This shaft carries a cord-measuring wheel and turns a magnet hub that sits well to one side of it.

Measure along the axis from the wheel's middle. The wheel is 5 mm wide at its bosses, has a 4 mm bore, and is glued on. A 604 ball bearing (4 mm bore, 4 mm wide) sits against each side of it. On one side the shaft continues to the hub, whose 4 mm bore opens at 39 mm and is 10 mm deep. An M3 set screw in the hub, at 43.2 mm, must drive without slipping. The hub has its own bearing beyond.

The cord loads the wheel with up to 54 N across the shaft. Speed is about 2.5 turns a second. Dry indoor air; 60 a year.

Two bearings, the wheel and the hub all have 4 mm bores, so the simplest shaft is a plain pin without steps. It is stainless 303, which turns cleanly and does not rust in the bearings, ground to 3.98 mm so that it slides into 4 mm bores.

Bending is slight. With 54 N midway between bearings 9 mm apart, the moment is 54 × 9 / 4 = 122 N mm, and the stress in a 3.98 mm pin is about 20 MPa.

The length is 56 mm. One end passes the outer bearing by 1.5 mm. The other enters the hub by 9 mm and stops 1 mm short of its floor, so the hub can find its own place along the shaft.

Those 9 mm carry a flat, 1.6 mm from the axis, for the set screw. It drives the hub positively, and any burr stays below the round surface, so the hub still comes off. Both ends are chamfered 0.3 mm.

The part in build123d (millimetres):

```python
"""Measuring shaft. Its end in the hub is z = 0; the wheel's middle is at z = 48."""

from build123d import *

BREAK = 0.3
B604_BORE = 4
SLIP = 0.02  # shafts and spigots are so much under their bearings' bores
METER_L = 56
METER_FLAT = 1.6
METER_FLAT_L = 9
SHAFT_D = 5


def outline(points, plane=Plane.XY):
    """A polygon on a plane, facing the way the plane does."""
    area = sum(a[0] * b[1] - b[0] * a[1] for a, b in zip(points, [*points[1:], points[0]]))
    with BuildSketch(plane) as sketch:
        Polygon(*(points if area > 0 else points[::-1]), align=None)
    return sketch.sketch


def spin(profile, mode=Mode.ADD):
    """Revolves (radius, z) points about z."""
    revolve(outline(profile, Plane.XZ), Axis.Z, mode=mode)


def pin_profile(d, z0, z1, edge):
    return [(0, z0), (d / 2 - edge, z0), (d / 2, z0 + edge), (d / 2, z1 - edge), (d / 2 - edge, z1), (0, z1)]


def flat(at, z0, z1):
    """A flat on a shaft along z, facing +x."""
    with Locations((at, 0, z0)):
        Box(SHAFT_D, SHAFT_D, z1 - z0, align=(Align.MIN, Align.CENTER, Align.MIN), mode=Mode.SUBTRACT)


with BuildPart() as part:
    spin(pin_profile(B604_BORE - SLIP, 0, METER_L, BREAK))
    flat(METER_FLAT, 0, METER_FLAT_L)

result = part.part
```
